Twelve identical guide wheels carry a wall printer, eight under its trolley and four on its lifting carriage, so 2,400 are needed a year. Each runs in the slot of an anodised aluminium profile, whose mouth is 12 mm wide at the face and narrows at 45° to 8.2 mm, and turns on two 8 x 22 x 7 mm bearings whose inner rings are held 2 mm apart. The worst wheel lies flat and takes 150 N along its axle and 150 N across it; the fastest rolls at 0.8 m/s, dry, in dusty rooms, for eight hours a day.

Acetal runs dry and quietly on anodised aluminium. It turns cleanly from rod, and at this number a lathe does the job without a mould.

The rim has 45° flanks to match the slot's mouth. It is 38 mm across a 4 mm land and falls to a 28 mm hub. With the flanks seated, the axle is 15 mm from the profile's face and the hub clears that face by 1 mm.

Inside, a 2 mm rib separates the bearings. Axial load passes through this rib: between its 19 mm bore and the 21.9 mm seats it has 93 mm², so 150 N gives 1.6 MPa. The seats are 0.1 mm smaller than the bearings, a press fit that suits soft plastic, and 0.5 mm chamfers lead the bearings in. About 3 mm of wall remains round them. The second seat is cut after turning the wheel round.

The model, in CadQuery:

```python
"""Wheel."""

import cadquery as cq

LEAD_IN = 0.5
BEARING_W = 7
BEARING_RIB, BEARING_RIB_D = 2, 19  # each wheel is caught between two bearings by a rib
BEARING_PAIR = 2 * BEARING_W + BEARING_RIB
WHEEL_D, WHEEL_HUB, WHEEL_W, WHEEL_LAND, WHEEL_SEAT = 38, 28, BEARING_PAIR, 4, 21.9
WHEEL_FLANK = (WHEEL_LAND + WHEEL_D - WHEEL_HUB) / 2


def turned(profile):
    """A profile of (diameter, z), revolved about z."""
    return (
        cq.Workplane("XZ")
        .polyline([(d / 2, z) for d, z in profile])
        .close()
        .revolve(360, (0, 0, 0), (0, 1, 0))
    )


def bearing_pocket(seat, width):
    """One side of a wheel's inside, from its face down to the rib."""
    return [(seat + 2 * LEAD_IN, width / 2), (seat, width / 2 - LEAD_IN), (seat, BEARING_RIB / 2), (BEARING_RIB_D, BEARING_RIB / 2)]


def both_sides(half):
    return half + [(d, -z) for d, z in reversed(half)]


result = turned(both_sides([(WHEEL_D, WHEEL_LAND / 2), (WHEEL_HUB, WHEEL_FLANK), (WHEEL_HUB, WHEEL_W / 2), *bearing_pocket(WHEEL_SEAT, WHEEL_W)]))
```
